A chiller cabinet of up to 480 kg stands on four levelling feet, one in the lower end of each corner post. We need the piece that holds the foot's stem in the post, 160 a year.

The post is mild steel tube, 26 mm square inside with 1 mm corner radii. Its lower end is the datum. The stem is M12 × 1.75, on the tube's axis, and turns to level the cabinet. In the normal position its tip is 50 mm up inside the tube, and the spanner hexagon is 13 mm below the end. From there it must screw in by 12 mm, to let the cabinet down on its castors, and out by at least 30 mm with its thread still fully engaged.

On an uneven floor the cabinet can rock on two feet, which puts 480 × 9.81 / 2 = 2.4 kN on one.

With 13 mm under the tube and 12 mm of travel wanted, only 1 mm is left, so the insert goes inside and finishes flush with the end. It is a block of mild steel, 25.7 mm square with 1 mm corners, which slides into the 26 mm bore and is welded there.

It is 15 mm thick, which gives the M12 thread more than eight turns. Counting half that length as metal, 2400 / (π × 12 × 7.5) = 8 MPa in shear. The stem reaches 50 mm up, so it can be screwed out by 50 − 15 = 35 mm before the thread starts to empty. A 25 mm block would leave only 25 mm.

The blank is laser cut from plate, then drilled and tapped right through, so that the stem can pass up into the post. The thread is masked when the frame is powder coated.

The model, in FreeCAD:

```python
"""Foot insert."""

import FreeCAD as App
import Part
from FreeCAD import Vector

M12_D = 12
TUBE, TUBE_R = 32, 4
TUBE_WALL = 3
FOOT_INSERT_T = 15
PLUG_PLAY = 0.3

side = TUBE - 2 * TUBE_WALL - PLUG_PLAY
plug = Part.makeBox(side, side, FOOT_INSERT_T, Vector(-side / 2, -side / 2, 0))
upright = [e for e in plug.Edges if e.BoundBox.ZLength > FOOT_INSERT_T / 2]
plug = plug.makeFillet(TUBE_R - TUBE_WALL, upright)
plug = plug.cut(Part.makeCylinder(M12_D / 2, FOOT_INSERT_T))

result = plug
Part.show(result)
```
